At the end of a swinging 22 mm tube, this piece reaches down past a pallet's edge and holds a flat toe that lifts the deck from below. With the hook shut, the tube slopes 26° downward and ends 8 mm outside the pallet's edge, 81 mm above the toe's top face; the toe is welded on beneath, and the pallet may come no nearer than 4 mm. The toe is loaded with 80 N, about 21 mm inward from the hook's middle and up to 46 mm to one side of it, and 600 are needed a year.

It needs to be narrow, since it drops close beside the pallet, and it is welded at both ends. A laser-cut strip of 6.35 mm S355 does it.

The top edge is cut square to the tube's 26° slope and as long as the tube is wide, so it meets the tube's end without fitting. From there the inner edge slants out by 1 mm and then runs straight down, 4 mm off the pallet. The corner above is only 3 mm outside the pallet's edge, but it is 71 mm above the toe, and the deck's 22 mm boards end far below it. The strip tapers to 14 mm at its foot, where it stands on the toe.

The load sits to one side, so the foot is bent the weak way: 80 × 46 / 94 = 39 MPa. Bending toward the pallet adds 80 × 21 / 207 = 8 MPa. Together that is 47 MPa, which leaves plenty for a knock against a pallet block.

The part in CadQuery (millimetres):

```python
"""Hook, shut, in side view: X runs outward and Y up from the middle of the robot's tool flange.

The pallet's edge is at X = 135 and the toe's top face at Y = -715.
"""

import math
import cadquery as cq

PLATE_6 = 6.35
LONG_PIVOT = (-320, -408)
LONG_HOOK = 515
LONG_ANGLE = 19
LONG_SWING = -45
PALLET_X = (-665, 135)
HOOK_Z = -715
HOOK_PLAY = 4


def sin(angle):
    return math.sin(math.radians(angle))


def cos(angle):
    return math.cos(math.radians(angle))


def polar(r, angle, centre=(0, 0)):
    return centre[0] + r * cos(angle), centre[1] + r * sin(angle)


HOOK_TUBE = 22
LONG_END = polar(LONG_HOOK, LONG_ANGLE + LONG_SWING, LONG_PIVOT)
LONG_SHANK = PALLET_X[1] + HOOK_PLAY
HOOK = [
    *(polar(HOOK_TUBE / 2, LONG_ANGLE + LONG_SWING + a, LONG_END) for a in (90, -90)),
    (LONG_SHANK, -646),
    (LONG_SHANK, HOOK_Z),
    (LONG_SHANK + 14, HOOK_Z),
    (LONG_SHANK + 24, -632),
]

result = (
    cq.Workplane("XY")
    .polyline(HOOK)
    .close()
    .extrude(PLATE_6)
    .edges("|Z")
    .edges(">X")
    .fillet(10)
)
```
